Please design the top deck of a small wooden toy car that runs on salt water. It ties two upright side plates together and carries a terminal block.

Datum: middle of the deck, x forward, y sideways.
- Side plates: 120 mm long, 2.5 mm thick, centred at y = ±11.25. Each has tabs 10 mm long and 2.5 mm high at x = -39.5 and x = 48.5.
- A tapered cup passes through at x = 21, y = 0. It is 37.1 mm across at the deck's underside and widens by 0.19 mm per mm of height. It must lift out freely.
- Terminal block, 20 x 16 mm, at x = -48, held by one central M2 screw with a nut below.
- The deck should roof the wheels sideways; their outer faces are at y = ±35.

A child's hand presses down with 50 N at x = -12. Expect salt splashes. The builder uses no glue. We need 50,000 a year.

The deck is a flat piece with holes that must grip without glue, so I laser-cut it from 2.5 mm plywood. That equals the tab height, so the tabs end flush.

The outline is 120 x 70 mm: as long as the side plates and as wide as the wheels, with 2 mm corners.

The four slots are 2.4 mm wide, 0.1 less than the plates, so they hold by friction. They are 11 mm long for 10 mm tabs, which leaves room for their 0.5 mm corner radii. Slot width follows the measured sheet, because plywood varies by more than 0.1 mm from batch to batch. The laser's own error can also use up that 0.1 mm, so a tab must be tried in a test slot on each batch before the decks are cut.

At the deck's top the cup is about 37.5 mm across. A 38.5 mm hole leaves 0.5 mm all round, so the cup lifts out but cannot lean far. The terminal block's screw gets a 2.4 mm hole.

Under the hand the deck spans about 20 mm between the plates: 50 x 20 / 4 = 250 N mm. Carried by a strip only 30 mm wide, that is 8 MPa, which plywood takes easily.

The model, in CadQuery:

```python
"""Deck."""

import cadquery as cq

PLY = 2.5  # as measured on each batch of sheet
SLOT_W = PLY - 0.1  # slots grip the sheet
LENGTH, DECK_W, DECK_R = 120, 70, 2
SIDE_GAP = 20
TAB_XS, TAB_L, SLOT_R = (-39.5, 48.5), 10, 0.5  # both sides alike
CUP_X, CUP_HOLE = 21, 38.5
SIDE_IN = SIDE_GAP / 2
M2_HOLE = 2.4
BLOCK_X = -48


def make_deck():
    slots = (
        cq.Workplane("XY")
        .pushPoints([(x, side * (SIDE_IN + PLY / 2)) for x in TAB_XS for side in (-1, 1)])
        .rect(TAB_L + 2 * SLOT_R, SLOT_W)
        .extrude(PLY)
        .edges("|Z")
        .fillet(SLOT_R)
    )
    return (
        cq.Workplane("XY")
        .rect(LENGTH, DECK_W)
        .extrude(PLY)
        .edges("|Z")
        .fillet(DECK_R)
        .cut(cq.Workplane("XY").center(CUP_X, 0).circle(CUP_HOLE / 2).extrude(PLY))
        .cut(slots)
        # for the terminal block's screw
        .cut(cq.Workplane("XY").center(BLOCK_X, 0).circle(M2_HOLE / 2).extrude(PLY))
    )


result = make_deck()
```
